The bottom of a rotary gas joint needs an end piece that turns round the fixed shaft, carries the lower bearing, and passes air at 6 bar out to a G1/8 fitting. Taking the lowest gas ring's underside as zero, that ring has a 48 mm socket 3.4 mm deep and is 58 mm across; it carries oxygen at 12 bar, and what its lower seal loses enters this socket and leaves by a 1.5 mm vent; the bearing, 25 × 37 × 7 mm with a turning outer ring, lies from 0 to 7 mm below; the shaft's 25 mm journal ends 8 mm below, and its hollow 12 mm nose continues to 17 mm below and takes a 1.5 mm O-ring. Four M5 tie rods on a 65 mm circle end here with nuts and pull 2 kN each. Keep within 85 mm across and 30 mm below zero; 30 a year.

Air passes through this piece, and oxygen that leaks past the lowest ring's seal reaches its top and the bearing. The vent keeps that oxygen near atmospheric pressure, so anodised 6061-T6 will do, turned from bar with the bearing seat, seal groove and spigot on one axis. The piece must be degreased for oxygen before assembly, and its bearing and O-ring take PFPE grease only.

A 47.96 mm spigot, 2 mm high, centres it in the ring. The bearing is pressed into a 36.98 mm seat and rests on a 2 mm shoulder; the relief below, 1.5 mm deep, keeps the inner ring free and clears the journal's end by 0.5 mm. The nose runs in a 12.2 mm bore. Its groove is 1.27 mm deep from the shaft, which squeezes the 1.5 mm O-ring by 15 percent. The G1/8 thread follows below.

The flange is 78 mm across and 6 mm thick. Counting only 20 mm of width behind each nut and a 6 mm lever, stress is 6 × 2,000 × 6 / (20 × 6²) = 100 MPa, well below yield at about 275 MPa. Under the flange the body narrows to 48 mm, which leaves room for a socket on the nuts.

CAD program (FreeCAD, mm):

```python
"""Union cap. The lowest gas ring's underside, the brief's zero, is at z = 548; the ring lies above it."""

import math
import FreeCAD as App
import Part
from FreeCAD import Vector

SLIP = 0.04
PRESS = 0.02
CLEARANCE = {3: 3.4, 4: 4.5, 5: 5.5, 6: 6.6, 8: 9}
G18 = (9.73, 0.907)
Z = Vector(0, 0, 1)


def polar(radius, angle):
    return radius * math.cos(math.radians(angle)), radius * math.sin(math.radians(angle))


def circle_of(count, radius, z, start=0):
    return [Vector(*polar(radius, start + k * 360 / count), z) for k in range(count)]


UNION_FLANGE_R = 39
UNION_Z = 548
UNION_PILOT_R = 24
TIE_R = 32.5
TIE_BEARING = 175
CAP_FLANGE_Z = 542
CAP_NOSE_Z = 522
SHAFT_Z = (531, 644)
SHAFT_NOSE_R = 6
AIR_SEAL_Z = 535
LOWER_BEARING = (25, 37, 7)
SEAL_GROOVES = (2.15, 1.27)
TIE_RODS = circle_of(4, TIE_R, CAP_FLANGE_Z, TIE_BEARING)


def turned(profile, edge=0.5):
    """Revolves (radius, z) points about z. Outside corners get a lead-in chamfer of edge; a third number gives a corner its own."""
    spots, points = [Vector(p[0], 0, p[1]) for p in profile], []
    sense = sum(a.cross(b).y for a, b in zip(spots, spots[1:] + spots[:1]))
    for given, before, here, after in zip(profile, spots[-1:] + spots, spots, spots[1:] + spots[:1]):
        a, b = before - here, after - here
        square = abs(a.dot(b)) < 1e-6 and b.cross(a).y * sense > 0
        if len(given) > 2:
            size = given[2]
        else:
            size = edge if square and min(a.Length, b.Length) > 2.4 * edge else 0
        if size:
            points += [here + a.normalize() * size, here + b.normalize() * size]
        else:
            points.append(here)
    face = Part.Face(Part.makePolygon(points + points[:1]))
    return face.revolve(Vector(0, 0, 0), Z, 360)


pilot = UNION_PILOT_R - SLIP / 2
seat_r = (LOWER_BEARING[1] - PRESS) / 2
floor = UNION_Z - LOWER_BEARING[2]
bore = SHAFT_NOSE_R + 0.1
groove = [(r, AIR_SEAL_Z + dz, 0) for r, dz in ((bore, 1), (SHAFT_NOSE_R + SEAL_GROOVES[1], 1), (SHAFT_NOSE_R + SEAL_GROOVES[1], -1), (bore, -1))]

part = turned([(G18[0] / 2, CAP_NOSE_Z, 0), (9, CAP_NOSE_Z), (9, CAP_NOSE_Z + 6), (24, CAP_NOSE_Z + 6, 1.5), (24, CAP_FLANGE_Z), (UNION_FLANGE_R, CAP_FLANGE_Z),
               (UNION_FLANGE_R, UNION_Z), (pilot, UNION_Z), (pilot, UNION_Z + 2),
               (seat_r, UNION_Z + 2), (seat_r, floor), (seat_r - 2, floor), (seat_r - 2, floor - 1.5), (bore, floor - 1.5), *groove, (bore, SHAFT_Z[0] - 1),
               (G18[0] / 2, SHAFT_Z[0] - 1, 0)], 0.4)

# through holes, run 1 mm past the flange on each side
holes = [Part.makeCylinder(CLEARANCE[5] / 2, UNION_Z - CAP_FLANGE_Z + 2, p - Z, Z) for p in TIE_RODS]

result = part.cut(holes)
Part.show(result)
```
